- Covers the guide rail beside a cutting table's moving felt, and is knelt on by staff who reach across.
- Sizes across the machine are from its centreline. The felt's edge is at 840 mm, and the leg of a moving gantry passes from 990 mm outward.
- Top face level with the felt, 800 mm above the floor.
- Eight steel supports, 385 mm apart, have their tops at 796 mm. Each is 80 mm long and spans 874 to 914 mm from the centreline, with two M5 threads 50 mm apart at 888 mm.
- The covered length is about 2980 mm, with the eight supports centred in it and a ninth under its front end.
- Moving parts below reach up to 771 mm, from 909 mm outward.
- The table's fixed bed, under the felt, reaches out to 844.5 mm and up to 796 mm.
- Load: 800 N at 948 mm, midway between two supports.
- 300 a year; bare hands and knees touch it.

The stated load falls midway between supports, where 305 mm of sheet is free. A strip 130 mm wide and 4 mm thick has a section modulus of 347 mm³. As a flat beam it sees 800 x 305/4/347 = 176 MPa, below the 235 MPa at which S235 yields. At 3 mm the same sum gives 313 MPa. Twist comes on top, and the rear end overhangs its last support by 102 mm, where the sum gives 235 MPa; both need a trial.

The strip spans 848 to 978 mm from the centreline. That leaves 8 mm to the felt and 12 mm to the gantry's leg. Below the felt, the bent edge hangs 3.5 mm from the table's bed.

One edge, beside the felt, is bent down 25 mm. It stiffens the strip and turns a smooth bend toward the hands. The outer edge stays flat, because moving parts pass below it.

It is laser-cut with 16 holes of 5.5 mm, its long edges are broken by 0.3 mm, and it is powder coated.

The model, in CadQuery:

```python
"""Deck strip."""

import cadquery as cq


def both(size, about=0):
    return (about - size, about + size)


def row(count, pitch, about=0):
    return tuple(about + (k - (count - 1) / 2) * pitch for k in range(count))


CLEAR = {3: 3.4, 4: 4.5, 5: 5.5, 6: 6.6, 8: 9, 10: 11, 12: 14}
TABLE_Z = 800
EDGE_BREAK = 0.3  # on cut edges that a hand meets
DECK_Y = 848
SLOT_X, SLOT_Y = (-1555, 1360), (978, 1082)
STRIP_END = 1425
STRIP_POSTS = row(8, 385)
POST_Y = 868
FLAT_T = 12
STRIP_T = 4
ANGLE_Y = POST_Y + FLAT_T / 2
STRIP_SCREWS = [(x + dx, ANGLE_Y + 14) for x in STRIP_POSTS for dx in both(25)]

length = STRIP_END - SLOT_X[0] - 1
bend = 2 * STRIP_T  # outside radius

# Folded sheet
strip = (
    cq.Workplane("YZ", origin=(-length / 2, 0, 0))
    .moveTo(SLOT_Y[0], TABLE_Z)
    .lineTo(DECK_Y + bend, TABLE_Z)
    .tangentArcPoint((DECK_Y, TABLE_Z - bend), relative=False)
    .lineTo(DECK_Y, TABLE_Z - 25)
    .lineTo(DECK_Y + STRIP_T, TABLE_Z - 25)
    .lineTo(DECK_Y + STRIP_T, TABLE_Z - bend)
    .tangentArcPoint((DECK_Y + bend, TABLE_Z - STRIP_T), relative=False)
    .lineTo(SLOT_Y[0], TABLE_Z - STRIP_T)
    .close()
    .extrude(length)
)

# Screw holes
strip = strip.cut(
    cq.Workplane("XY", origin=(0, 0, TABLE_Z))
    .pushPoints(STRIP_SCREWS)
    .circle(CLEAR[5] / 2)
    .extrude(-STRIP_T)
)

# Chamfers the cut edges on both sides of the sheet; the short inner bends follow their tangent neighbours
result = (
    strip.faces("<X or >X or >Y or <Z")
    .edges()
    .filter(lambda e: e.Length() > 10)
    .chamfer(EDGE_BREAK)
)
```
